On each side of a 385 kg cart-carrying robot, a suspension rocker swings 4 degrees each way on a horizontal 16 mm pin. A steel channel holds the pin's inner end, which is stepped down to 12 mm, in a 12 mm hole; this part holds the outer end. Taking the pin's axis as datum, the flat underside of the 5 mm steel chassis plate lies 50 mm above it, and the part's inner face must stand 37 mm outboard of the channel. The rocker's shim rubs on that face. The part takes up to 3,000 N vertically from the pin and 450 N outward from the rocker, and both ends of the pin must be in line. It works indoors, close to the floor, and 600 are needed a year.

The outward push decides the thickness. 450 N acting 50 mm below the chassis plate gives 22.5 N m at the root. A plate 44 wide and 8 thick has a section modulus of 44 x 8² / 6 = 469 mm³, so it bends to 48 MPa, which S355 carries easily. The pin presses on 16 x 8 mm, or 23 MPa at 3,000 N.

I laser-cut the lug from flat plate and weld its top edge to the chassis. It narrows from 44 at the weld to 38 at the level of the lower edge, where the corners are rounded at 14 mm; 12 mm of steel remains below the hole. Welding pulls a plate out of place, so the 16 mm hole gets its final size only afterwards, reamed in one line with the hole in the channel.

The model, in CadQuery:

```python
"""Pivot lug, drawn lying flat: the pin's axis is z, and +y is up, toward the chassis plate. CHASSIS_Z and PIVOT_Z are heights above the floor."""

import cadquery as cq

CHASSIS_Z = 155
LUG_T = 8
LUG_W = 44
PIVOT_Z = 105
PIVOT_D = 16

result = (
    cq.Workplane("XY")
    .polyline([(-19, -20), (19, -20), (LUG_W / 2, CHASSIS_Z - PIVOT_Z), (-LUG_W / 2, CHASSIS_Z - PIVOT_Z)])
    .close()
    .extrude(LUG_T)
    .edges("|Z").edges("<Y").fillet(14)
    .faces(">Z").workplane(origin=(0, 0, 0))
    .hole(PIVOT_D)
)
```
